The tailgate's end plates are only 3 mm thick, too thin to hold the hinge screws. I need a threaded piece to go into each plate; the plate's hole will be cut to suit it.

The screw is a shoulder screw with an M8 thread 13 mm long. Its 10 mm shoulder must seat on a face flush with the outside of the plate, which is our datum. The hinge load is 700 N across the screw, 5 mm outside that face. Once the gate is closed up, nobody can get at the inside. With two ends to each gate, we need ten pieces a year.

Since the inside is shut for good, a loose nut is out; the thread must be fixed to the plate. I saw 13 mm lengths from 16 mm round S235 bar, then drill and tap them M8 right through. Each is set in the plate's hole, flush outside, and welded.

The length equals the screw's thread, but some 3 mm of that is the undercut beneath the shoulder, so about 10 mm engage: 1.25 diameters, still ample in mild steel. The 16 mm diameter leaves 4 mm of wall round the thread for the weld's heat, and a face wide enough for the 10 mm shoulder to seat on. The hinge load bends the screw by only 700 N x 5 mm = 3.5 N m, which the long thread takes with ease. Length alone won't stop the screw from turning out as the gate swings and shakes, so it goes in with medium thread locker.

The part in FreeCAD (millimetres):

```python
"""Gate boss."""

import FreeCAD as App
import Part
from FreeCAD import Vector

start = Vector(-13, 0, 0)
axis = Vector(1, 0, 0)

outside = Part.makeCylinder(16 / 2, 13, start, axis)
inside = Part.makeCylinder(8 / 2, 13, start, axis)

result = outside.cut(inside)
Part.show(result)
```
